This part joins a reducer's turning output to the next arm link; 300 a year. Measure from the output face, toward the link.

Reducer: Ø64 bore, 16 M4 threads 8 mm deep on Ø77, and a Ø3 pin on that circle, 4 mm proud, midway between two threads.

Link: a Ø103 spigot 11 mm long, hollow to Ø88, its shoulder at 18 mm. Round it, 3.9 mm from the shoulder, are 20 M3 threads and, midway between two of them, a Ø3 pin standing 5.5 mm out.

Round you: the fixed housing, Ø110 bore, ending at 10 mm. From there to the shoulder, two rings sit on a Ø114.4 seat and must cover the link's screws.

On the axis: a Ø20 shaft that ends at 1.5 mm, its seal Ø26 × 4 facing the reducer, and a cable tube with a Ø14 end 4 mm long, its shoulder at 2 mm.

Load: 240 Nm, either as twist or as tilt.

Everything is concentric, so the cup is turned from 6061-T6, with the pilot, seal seat and tube bore cut in one chucking. It is anodised.

A 6 mm floor lies on the reducer. A 2 mm pilot enters the Ø64 bore and centres it, so the pin only clocks and stands in a radial slot. Tilt pulls the worst of the 16 screws with 2 × 240 / (16 × 0.0385) = 780 N. Their heads stand inside the hollow spigot.

The socket is 12 mm deep, 1 mm more than the spigot, so the link seats on its shoulder. Twenty countersunk M3 screws take 233 N each in twist, and the worst of them 466 N in tilt. The lip is 5.7 mm thick there and sinks their heads below the ring seat. A slot, open at the lip's end, slides over the link's pin.

Behind the lip the cup drops to Ø109.2, 0.4 mm clear of the housing all round.

The model, in build123d:

```python
"""Large output cup. The reducer's output face lies at z = -52, and the link lies toward -z."""

from types import SimpleNamespace
from typing import NamedTuple
from build123d import *

LEAD_IN = 0.5  # chamfer where profile is given no other; this cup's edges get 0.3
SLIP = 0.02
PITCH = {2: 0.4, 2.5: 0.45, 3: 0.5, 4: 0.7, 5: 0.8, 6: 1, 8: 1.25}
CLEAR = {2: 2.4, 2.5: 2.9, 3: 3.4, 4: 4.5, 5: 5.5, 6: 6.6, 8: 9}
DOWEL_FLOAT = 1  # a dowel that only clocks stands in a slot, with that much room either way toward the dowel or pilot that locates
RING = 4
RADIAL_AT, RADIAL_SUNK, RADIAL_HOLE = 3.9, 0.18, 3.2
PIN_D = 3
CUP_PILOT = 2
CABLE_TUBE_STEP = 0.5
LARGE = SimpleNamespace(
    name="Large", r=59, wall=4, mouth=62, neck=66, blend=5, parting=39, cap_top=69, cap_tilt=6, cap_crown=600, cap_edge=7,
    cap_screw=3, cap_screws=(45, 135, 225, 315), boss_r=51.5, boss=4.4,
    cup_r=54.6, lip_r=57.2, seal_ring_t=2.5, spigot_r=51.5, spigot=11, neck_bore=44, radials=20, radial_length=12,
    cup_floor=-58, output=-52, cup_screw=4, cup_screw_length=12, cup_screw_r=38.5, cup_screws=16,
    gear_r=55, race_r=43.5, spline_r=32, ring_low=-40, gear_back=-18, gear_screw=4, gear_screw_length=35, gear_screw_r=51, gear_screws=12, wave=(-48, -39),
    shoulder=(-14, -4), can_r=45.5, can_end=14, stator_r=39, stator_bore=24, stator=(-16, 10), rotor=(-13, 7),
    bearing=(25, 37, 7), bearing_inner_r=14.4, bearing_z=(-24, 14), wave_spring=(0.4, 65), seal=(25, 32, 4), shaft_r=14, shaft_end_r=11, shaft_bore=8,
    nose_seal=(20, 26, 4), tube_bush=(17, 8), tube_r=7.5, tube_bore=6,
    plate_top=21, plate_screw=3, plate_screw_length=12, post_r=39, lead_r=31, lead_slot=(18, 8),
    star=(30, 32), star_root=21, star_tip=24, clutch_r=9.5, nut_flats=27, spring=(40, 20.4, 1), spring_free=2.3, spring_fitted=1.8, springs=1,
    track_r=21.5, disc_top=37.6, magnet=(38.5, 43.5), magnet_r=14.5, head_r=11.25, board=46, board_r=44,
    solenoid=(19, 20), plunger=(8, 12), pin_r=2, pin_stroke=2.5, pull=5, pin_spring=2, solenoid_screw=(2.5, 6, 7),  # screws: thread, length, distance from the pin
    brake_block=(6, 34, 14), block_screw=(3, 20, 13), brake_socket_at=(34, 12),
    core=2.8, pair=2, core_pitch=2.8, plug=5,  # bus cores of 2.5 mm2, the data pair, and the plug on each
    bus_socket=(13, 16, 11), bus_in_r=18, bus_out_r=34, motor_lead=4, motor_socket=(7, 13, 9), bus_pin=3, motor_pin=1.6, bus_amps=(30, 60),
    rated=120, peak=150,  # what the motor gives; the size 25 reducer, 34 long, bears 140 on average, 204 repeatedly and 369 in a stop, its output bearing 258
)


class Holes(NamedTuple):
    """Like holes. The z axis of each place points out of the mouth. kind: clear, reamed, slot (for a dowel, along x), tapped (through) or blind (tapped)."""

    places: list
    d: float
    depth: float
    kind: str = "clear"
    sink: float = 0
    counterbore: tuple = ()
    nut: float = 0
    fine: float = 0

    @property
    def pitch(self):
        return self.fine or PITCH[self.d]


UNDER = Rot(180, 0, 0)


def circle_of(r, z, count, start=0, turn=Location()):
    return [Rot(0, 0, start + 360 * k / count) * Pos(r, 0, z) * turn for k in range(count)]


def radial_places(shoulder, j, r):
    """The radial screws of a spigot whose shoulder lies at z = 0 of that frame."""
    return [shoulder * p for p in circle_of(r, RADIAL_AT, j.radials, 180 / j.radials, Rot(0, 90, 0))]


def lip_holes(shoulder, j):
    return Holes(radial_places(shoulder, j, j.lip_r), RADIAL_HOLE, j.lip_r - j.spigot_r + 0.5, sink=6.72 + 2 * RADIAL_SUNK)


LIP_SLOT = (RADIAL_AT + 0.5, PIN_D + 2 * SLIP)  # to the centre of its round end, and its width


def lip_slot(shoulder, j):
    """Open at the lip's end, for the spigot's pin. It is cut inward from outside the lip."""
    with BuildSketch(Plane(shoulder * Pos(j.lip_r + 1, 0) * Rot(0, -90, 0))) as slot:
        SlotCenterToCenter(2 * LIP_SLOT[0], LIP_SLOT[1])
    return slot.sketch


def profile(*points, broken=LEAD_IN):
    """Half the section of a round piece, as (radius, z), with its outer edges chamfered."""
    turn = lambda a, b, c: (b[0] - a[0]) * (c[1] - b[1]) - (b[1] - a[1]) * (c[0] - b[0])
    if sum(turn(points[0], a, b) for a, b in zip(points[1:], points[2:])) < 0:
        points = points[::-1]
    outline = []
    for before, corner, after in zip(points[-1:] + points[:-1], points, points[1:] + points[:1]):
        legs = [Vector(before) - Vector(corner), Vector(after) - Vector(corner)]
        square = abs(legs[0].dot(legs[1])) < 1e-6 and turn(before, corner, after) > 0
        if broken and square and corner[0] > 0 and min(leg.length for leg in legs) > 2.2 * broken:
            outline += [tuple(Vector(corner) + leg.normalized() * broken)[:2] for leg in legs]
        else:
            outline.append(corner)
    with BuildSketch(Plane.XZ) as section:
        Polygon(*outline)
    return section.sketch


def dowel_slot(h):
    with BuildPart() as slot:
        with BuildSketch():
            SlotCenterToCenter(2 * DOWEL_FLOAT, h.d)
        extrude(amount=-h.depth)
    return slot.part.solid()


def drill(*patterns):
    """Cuts these holes into the part that is being built."""
    for h in patterns:
        r = h.d / 2
        mouth = [(h.sink / 2 + 0.3, 0.3), (r, r - h.sink / 2)] if h.sink else [(r, 0)]
        if h.counterbore:
            mouth = [(h.counterbore[0] / 2, 0), (h.counterbore[0] / 2, -h.counterbore[1]), (r, -h.counterbore[1])]
        bottom = [(r, -h.depth), (0, -h.depth)]
        if h.kind == "blind":
            core, drilled = r - h.pitch / 2, h.depth + 2 * h.pitch
            bottom = [(r, -h.depth), (core, -h.depth), (core, -drilled), (0, -drilled - 0.6 * core)]
        cutter = dowel_slot(h) if h.kind == "slot" else Solid.revolve(profile((0, mouth[0][1]), *mouth, *bottom, broken=0).face(), 360, Axis.Z)
        add([place * cutter for place in h.places], mode=Mode.SUBTRACT)


def lip_frame(j):
    return Pos(0, 0, -j.mouth - 2 * RING)


def cup_pin(j, z):
    """Between two of the cup's screws, facing down."""
    return circle_of(j.cup_screw_r, z, 1, 180 / j.cup_screws, UNDER)


def cup_holes(j):
    t = j.output - j.cup_floor
    return [Holes(circle_of(j.cup_screw_r, j.cup_floor, j.cup_screws, 0, UNDER), CLEAR[j.cup_screw], t), Holes(cup_pin(j, j.cup_floor), PIN_D + 2 * SLIP, t, "slot"), lip_holes(lip_frame(j), j)]


def seal_floor(j):
    """In the cup: the seat of the seal on the shaft's nose, and of the cable tube's shoulder."""
    return j.output + CUP_PILOT - j.nose_seal[2]


j = LARGE

end, lip, top = -j.mouth - 2 * RING, -j.mouth - 0.2, j.output + CUP_PILOT
pilot, seal_r, bore = j.spline_r - SLIP, j.nose_seal[1] / 2, j.tube_r - CABLE_TUBE_STEP
with BuildPart() as cup:
    revolve(profile((j.spigot_r, end), (j.lip_r, end), (j.lip_r, lip), (j.cup_r, lip), (j.cup_r, j.output), (pilot, j.output), (pilot, top), (seal_r, top), (seal_r, seal_floor(j)),
                    (bore, seal_floor(j)), (bore, j.cup_floor), (j.spigot_r, j.cup_floor), broken=0.3), Axis.Z)
    extrude(lip_slot(lip_frame(j), j), j.lip_r - j.spigot_r + 2, mode=Mode.SUBTRACT)
    drill(*cup_holes(j))

result = cup.part
```
